Customers plug their instrument into two sockets inside a vertical tube that runs through our survey boat. Design the block that holds one socket behind the tube's wall; there are two per boat, 300 a year.

The tube is ASA, 238 mm outside and 230 inside, with a 25 mm hole on the socket's axis, which points at the tube's centre. The M12 panel socket has a hexagon of 19 mm across flats, 4 mm high, and behind its seat an M16 × 1.5 thread 10 mm long. With its cap on it stands 9 mm above the seat. Nothing may reach into the 230 mm bore, because instruments slide past. A ledge lies 18 mm above the axis. Spray gets in here, and the space behind must stay dry. The load is a hand pushing a plug.

The cap decides the depth. Seat to bore must be more than 9 mm; with 4 mm of tube wall, I sink the seat 6 mm below the tube's outside, which makes 10.

The block is ASA, so it bonds to the tube as one material. It is sawn to 34 mm high and 40 mm round the tube. The 34 mm reach 17 mm above the axis and stay under the ledge. One face is milled hollow to the tube's 119 mm radius, so the bond line is even and closes all round the hole.

A 25 mm pocket continues the tube's hole down to the seat; the socket's hexagon measures 22 mm over its corners and turns freely in it. It leaves 4.5 mm of bonding land above and below, 7.5 mm at the sides. Behind the seat stand 10 mm of material, tapped M16 × 1.5 right through, so the socket's whole thread is held.

The thread is no seal, though: by itself it lets spray into the dry space behind. So the socket is set in neutral-cure silicone, on its thread and under its hexagon; thread lock won't do, because it can crack ASA. An ordinary 19 mm socket wrench is about 26 mm outside and doesn't enter the pocket, so one is turned down to 24.5 mm over its first 12 mm. The program notes both the silicone and the wrench.

The part in OpenSCAD (millimetres):

```openscad
// Socket saddle. Bonded outside the well's tube; z = 0 is the seat of its M12 socket.
//
// z points to the tube's centre, and x runs along the upright tube.
// The socket is set in neutral-cure silicone, on its thread and under its hexagon,
// and tightened with a 19 mm socket wrench turned down to 24.5 mm over its first 12 mm.

$fn = 96;

WELL_D = 230;
WELL_WALL = 4;
WELL_SOCKET_HOLE = 25;
SADDLE = [34, 40, 10];  // height, width round the tube, thickness behind the seat
SADDLE_SUNK = 6;        // depth of the seat below the tube's outside
M12_THREAD = 16;

eps = 0.01;
radius = WELL_D / 2 + WELL_WALL;

difference() {
    translate([-SADDLE[0] / 2, -SADDLE[1] / 2, -SADDLE[2]])
        cube([SADDLE[0], SADDLE[1], SADDLE[2] + SADDLE_SUNK + 3]);

    // the well's tube
    translate([0, 0, SADDLE_SUNK + radius])
        rotate([0, 90, 0])
            cylinder(r = radius, h = SADDLE[0] + 2 * eps, center = true, $fn = 720);

    cylinder(d = WELL_SOCKET_HOLE, h = SADDLE_SUNK + 3 + eps);

    // M16 x 1.5
    translate([0, 0, -SADDLE[2] - eps])
        cylinder(d = M12_THREAD, h = SADDLE[2] + 2 * eps);
}
```
